- Covers a belt drive on the flank of a robot's forearm. Two per arm, 400 a year; the two flanks match after a half turn about the arm's length.
- Datum, mm: x back from the wrist centre, z from the centre line, y outward from the arm's middle.
- Joint face: y 42, from x -35 to about 275.
- Threads: M3 at x 19.5, z ±31.5; x 110, z ±43.5; x 248, z ±24.
- Two Ø3 pins, 3 proud, at x 125, z -43.5 and x 195, z 43.5 (right-handed axes).
- A 2 mm cord in the forearm's groove, 2.5 wide, runs inside the screws. Its line is R32.3 round x 0, joined by straights through x 0, z ±22; x 100, z ±39; x 216, z ±39; x 262, z ±7, with R8 corners.
- Inside: pulleys reach y 51.5, the wrist pulley being Ø32 at x 0. Screw heads on Ø54 round it reach y 43.7. A motor's tail reaches y 51.
- Outside limit: y 65.
- Users clip a 6 mm tube along it, on pairs of M4 threads 22 apart.
- IP67.

Because the flanks match after a half turn, one pattern makes both covers. They are sand cast in A356 on a flat core; the joint face is milled first, then the outside seats.

The wall is 4 mm and the outside stands at y 58 over the motors, leaving about 2 mm above the pulleys' rims there. At the wrist end the cover is slimmer, so a Ø37 pocket is milled to y 52.5, 1 mm clear of the wrist pulley. A wider, shallow one clears the ring of screw heads.

The hollow stops 3.8 mm inside the cord's line, and the screw heads' pocket 2.1 mm inside it, so a flat rim closes the groove all round. The M3 heads lie in Ø8 counterbores on 3.5 mm of metal.

Two pads at x 40 and 229 carry the M4 pairs. The wall is thickened behind them, leaving 1.4 mm under the drilled holes, so a missing clip screw lets no water in. This holds only with the flat bottoms drawn: an ordinary drill's point would run 1 mm deeper and leave 0.4 mm. The holes must be finished with a flat-bottomed 3.3 mm cutter, 6.4 mm deep, before they are tapped.

CAD program (CadQuery, mm):

```python
"""Side cover."""

import math
import cadquery as cq

PITCH = {3: 0.5, 4: 0.7, 5: 0.8}
CLEAR = {3: 3.4, 4: 4.5, 5: 5.5}
DRILL_POINT = 0.3  # height of a drill's point, in diameters
ROUND = 0.5523  # fullness of a circular section
B_FLANGE_D = 60
FOREARM_ROWS = (
    (0, 56.5, 37, 1), (20, 57, 37.8, 1), (40, 57.5, 39.8, 1), (60, 58, 44, 1), (80, 58, 48, 1),
    *((x, 58, 50, 1) for x in range(100, 201, 20)),
    (220, 58, 47.5, 0.96), (240, 57, 44, 0.85), (260, 51, 41, 0.7), (280, 40.5, 39.5, 0.58),
    (300, 40, 40, ROUND), (320, 46, 46, ROUND), (342, 47, 47, ROUND),  # the root
)
SEAM_Y = 42
SEAM_END = 294
COVER_WALL, COVER_RIM = 4, 3.8  # the rim reaches so far inside the seal's line
GROOVE_CORNER = 8
SIDE_SEAL_R, SIDE_SEAL = 32.3, ((0, 22), (100, 39), (216, 39), (262, 7))
PULLEY_RELIEF_D, PULLEY_RELIEF_Y, HEAD_RELIEF_Y = 37, 52.5, 44.2
COVER_SCREWS = [(x, s * z) for x, z in ((19.5, 31.5), (110, 43.5), (248, 24)) for s in (1, -1)]
COVER_DOWELS = ((125, 43.5), (195, -43.5))
DOWEL_LEAD_IN = 0.3
SLIP_D, SLIP_DEPTH = 3.1, 3.5  # the dowels' holes in the covers
COVER_SEAT_Y = 45.5
COVER_SINK_D = 8
COVER_PADS, COVER_PAD, COVER_PAD_Y, COVER_PAD_PITCH = (40, 229), (15, 35), 58.8, 22
PAD_THREAD, PAD_DRILLED, PAD_BACK_Y = 5, 6.4, 51  # the pads' holes are blind


def far(y):
    """A workplane at y that faces outward, along +Y."""
    return cq.Workplane(cq.Plane(origin=(0, y, 0), xDir=(1, 0, 0), normal=(0, 1, 0)))


def drilled(d, depth, lead_in):
    """The room of a blind hole from y = 0 along +Y, with its lead-in and the drill's point."""
    return (
        cq.Workplane("XY")
        .polyline([(0, 0), (d / 2 + lead_in, 0), (d / 2, lead_in), (d / 2, depth), (0, depth + d * DRILL_POINT)])
        .close()
        .revolve(360, (0, 0, 0), (0, 1, 0))
    )


def section(x, w, h, full, half=False):
    """A rounded section across X."""
    quarters = [
        cq.Edge.makeBezier([
            cq.Vector(x, a * w, 0),
            cq.Vector(x, a * w, b * full * h),
            cq.Vector(x, a * full * w, b * h),
            cq.Vector(x, 0, b * h),
        ])
        for a, b in ((1, 1), (-1, 1), (-1, -1), (1, -1))
    ]
    if half:
        quarters = quarters[:2] + [cq.Edge.makeLine(cq.Vector(x, -w, 0), cq.Vector(x, w, 0))]
    return cq.Wire.assembleEdges(quarters)


def skin(rows, wall=0):
    """The smooth body through rows, or the room inside its wall. A barrel closes the first row round the Y axis."""
    inset = []
    for k, (x, w, h, full) in enumerate(rows):
        a, b = rows[max(k - 1, 0)], rows[min(k + 1, len(rows) - 1)]
        across, up = (math.hypot(1, (b[i] - a[i]) / (b[0] - a[0])) for i in (1, 2))
        inset.append((x, w - wall * across, h - wall * up, full))
    body = cq.Solid.makeLoft([section(*row) for row in inset])
    barrel = cq.Solid.revolve(section(*inset[0], half=True), [], 180, cq.Vector(0, 0, 0), cq.Vector(0, -1, 0))
    return cq.Workplane(obj=body).union(cq.Workplane(obj=barrel))


def side_seal():
    """The area inside a side cover's seal, which runs round the ring of screw heads at the wrist and inside the cover's own screws."""
    points = [(x, -z) for x, z in SIDE_SEAL] + list(SIDE_SEAL[::-1])
    return (
        cq.Sketch()
        .circle(SIDE_SEAL_R)
        .polygon(points + points[:1])
        .clean()
        .vertices()
        .fillet(GROOVE_CORNER)
        .reset()
    )


def cover_room():
    """The hollow of a side cover, inside the rim that covers the seal; it is thicker behind the pads."""
    area = side_seal().wires().offset(-COVER_RIM, mode="i").reset()
    backs = (
        far(PAD_BACK_Y)
        .pushPoints([(x, 0) for x in COVER_PADS])
        .slot2D(COVER_PAD_PITCH + 8, 8, 90)
        .extrude(5, taper=-15)
    )
    return (
        cq.Workplane("XZ")
        .placeSketch(area)
        .extrude(-COVER_PAD_Y)
        .intersect(skin(FOREARM_ROWS, COVER_WALL))
        .cut(backs)
    )


def cover_body(face_y):
    """The outside of the cover, from face_y outward, with its two pads."""
    pad = (
        cq.Sketch()
        .push([(x, 0) for x in COVER_PADS])
        .rect(*COVER_PAD)
        .reset()
        .vertices()
        .fillet(5)
        .reset()
    )
    pads = cq.Workplane("XZ", origin=(0, COVER_PAD_Y, 0)).placeSketch(pad).extrude(4, taper=-15)
    outward = (
        cq.Workplane("XY")
        .box(400, 30, 200, centered=(False, False, True))
        .translate((SEAM_END - 400, face_y, 0))
    )
    return skin(FOREARM_ROWS).union(pads).intersect(outward)


def pad_holes():
    return [(x, s * COVER_PAD_PITCH / 2) for x in COVER_PADS for s in (1, -1)]


cover = cover_body(SEAM_Y).cut(cover_room())

for d, y in ((PULLEY_RELIEF_D, PULLEY_RELIEF_Y), (B_FLANGE_D + 0.4, HEAD_RELIEF_Y)):  # milled clear of the wrist pulley and the screw heads
    cover = cover.cut(far(y).circle(d / 2).extrude(SEAM_Y - y))

seats = far(COVER_SEAT_Y).pushPoints(COVER_SCREWS)
cover = cover.cut(seats.circle(COVER_SINK_D / 2).extrude(15))
seats = far(COVER_SEAT_Y).pushPoints(COVER_SCREWS)
cover = cover.cut(seats.circle(CLEAR[3] / 2).extrude(-5))

for x, z in COVER_DOWELS:
    cover = cover.cut(drilled(SLIP_D, SLIP_DEPTH, DOWEL_LEAD_IN).translate((x, SEAM_Y, -z)))

for d, depth in ((4, PAD_THREAD), (4 - PITCH[4], PAD_DRILLED)):
    cover = cover.cut(far(COVER_PAD_Y).pushPoints(pad_holes()).circle(d / 2).extrude(-depth))

result = cover
```
